Two flat steel rings, each 1.9 mm thick, form the ends of a cage in a plug-in breaker contact. Design the piece that holds them apart and together for the contact's life. Nobody will ever need to undo it.

The rings' facing sides must be 36 mm apart. Each ring has three 4.1 mm holes at radius 26 mm from the contact's axis, in line from ring to ring. Between the rings, spring coils pass outside this piece, from radius 28.7 mm outward. Beyond each ring there is 2.4 mm of free height.

Someone may push on the cage with 250 N along its axis, shared by three of these pieces. The air is indoor air and the metal reaches 105 °C; nothing may rust or work loose. We build 30,000 contacts a year, so 90,000 pieces.

The simplest permanent joint is a shouldered post riveted through both rings. The coils leave 2.7 mm outside the hole's centre, so a 5 mm body clears them by 0.2 mm. Its shoulders are 36 mm apart and set the spacing.

The ends step down to 4 mm tenons, which enter the 4.1 mm holes and leave a 0.45 mm ledge all round under each ring. Each tenon is then upset into a head 5.6 mm across and 1.5 mm high, inside the 2.4 mm allowed. That takes just under 3 mm of extra tenon length. A third of 250 N puts only about 7 MPa on a tenon.

Stainless 304 doesn't rust here and is ductile enough to rivet. At 90,000 a year I cold head the post from 5 mm wire. Going from 5 to 4 mm takes 36% off the area, which hardens the tenons however many blows it takes, so the posts are bright annealed before riveting. An orbital riveter then forms the heads, as its lighter force spares the soft body.

CAD program (CadQuery, mm):

```python
"""Spacer post, drawn on its own axis, not the contact's; the origin is midway between the rings."""

import cadquery as cq

RING_T = 1.9
POST_D = 5
POST_LENGTH = 36
TENON_D = 4
HEAD_D, HEAD_H, HEAD_R = 5.6, 1.5, 0.6  # riveted over after fitting

head = (
    cq.Workplane("XY")
    .workplane(offset=POST_LENGTH / 2 + RING_T)
    .circle(HEAD_D / 2)
    .extrude(HEAD_H)
    .faces(">Z")
    .edges()
    .fillet(HEAD_R)
)

post = (
    cq.Workplane("XY")
    .cylinder(POST_LENGTH + 2 * RING_T, TENON_D / 2)
    .union(cq.Workplane("XY").cylinder(POST_LENGTH, POST_D / 2))
    .union(head)
    .union(head.mirror("XY"))
)

result = post
```
